- A small rub plate on the flat outer side of a robot's upper arm. When the arm scrapes a wall or a crate, the plate should touch before the paint does, and be cheap to change.
- Each arm takes two: 800 a year.
- Seat: a milled pocket in the arm with round ends, 71 × 23 mm and 1.6 mm deep.
- Fixing: two M3 threads in the pocket's floor, 50 mm apart on its long centre line. The wall there is 6.4 mm thick, and cables lie behind it, so no screw may come through.
- It stands at least 3 mm proud of the arm, with nothing on it that catches.
- Workshop dust and splashes.

A plate of 70 × 22 mm drops into the pocket with 0.5 mm to spare all round. At 5 mm thick it stands 3.4 mm proud, so a flat object sliding along the arm meets it first.

Nothing may catch, so the outer rim is rounded to 2 mm, and the screw heads lie flush in counterbores 6 mm wide and 3 mm deep. That leaves 2 mm under each head. An M3 × 8 then enters the arm by 6 mm and stops short of the cables behind the 6.4 mm wall.

The outline is laser-cut from 6061-T6 sheet, which needs no tool; counterbores and rim follow on the mill. Aluminium is soft enough to take the scratch, and it is painted like its surroundings.

CAD program (CadQuery, mm):

```python
"""Arm plate."""

import cadquery as cq

CLEAR = {3: 3.4, 4: 4.5, 5: 5.5, 6: 6.6, 8: 9, 10: 11}

PLATE_SPAN = 50
PLATE_SIZE = (70, 22)
PLATE_T = 5
PLATE_EDGE = 2

pad = (
    cq.Workplane("XY")
    .slot2D(*PLATE_SIZE)
    .extrude(PLATE_T)
    .faces(">Z")
    .edges()
    .fillet(PLATE_EDGE)
    .faces(">Z")
    .workplane(origin=(0, 0, PLATE_T))
    .pushPoints([(k * PLATE_SPAN / 2, 0) for k in (-1, 1)])
    .cboreHole(CLEAR[3], 6, 3)
)

result = pad
```
